Inside the hinge of a folding quadcopter arm, a torsion spring needs a core to steady it. Datum: the hinge axis.

- The core sits on a 2.98 mm hinge pin, between two faces 12 mm apart that turn with the arm.
- The spring's bore is 10 mm when slack. Folding the arm winds it down to 9.34 mm. The coil must never close on the core, and needs about a tenth of its bore free.
- Spring and core are laid in together, and the pin is then pushed in blind from one side. Its end is chamfered to 1.09 mm radius. The core may lie off the axis by as much as the slack coil allows.
- The coil rubs on the core as it winds. There is no grease.
- 80 a year.

The wound spring sets the diameter. At 8.4 mm, 9.34 − 8.4 = 0.94 mm stays free, a tenth of the bore. A thicker core would steady the coil better but eat into that.

Acetal slides dry on both spring and pin. The piece is turned, countersunk, drilled and parted off in one chucking.

Its length is 11.6 mm, which leaves 0.4 mm between the faces, so it is never clamped. The bore of 3.1 mm turns freely on the pin.

In the slack coil the core can lie (10 − 8.4) / 2 = 0.8 mm off the axis. One end therefore has a 5.2 mm countersink: 2.6 − 1.09 = 1.5 mm of catch for the pin's tip. A ring of end face 1.2 mm wide is left round the mouth, inside a 0.4 mm outer chamfer.

The model, in OpenSCAD:

```openscad
// Spring arbor.

$fn = 96;

FORK_GAP = 12;
PIN_D = 3;
ARBOR_D = 8.4;
ARBOR_MOUTH = 5.2;
ARBOR_L = FORK_GAP - 0.4;
ARBOR_BORE = PIN_D + 0.1;
CHAMFER = 0.4;
eps = 0.01;

module arbor_body() {
    cylinder(d = ARBOR_D, h = ARBOR_L - CHAMFER);
    translate([0, 0, ARBOR_L - CHAMFER])
        cylinder(r1 = ARBOR_D / 2, r2 = ARBOR_D / 2 - CHAMFER, h = CHAMFER);
}

// Through bore with a 90 degree countersink at the top
module bore() {
    sink = (ARBOR_MOUTH - ARBOR_BORE) / 2;
    translate([0, 0, -eps])
        cylinder(d = ARBOR_BORE, h = ARBOR_L + 2 * eps);
    translate([0, 0, ARBOR_L - sink])
        cylinder(r1 = ARBOR_BORE / 2, r2 = ARBOR_MOUTH / 2 + eps, h = sink + eps);
}

difference() {
    arbor_body();
    bore();
}
```
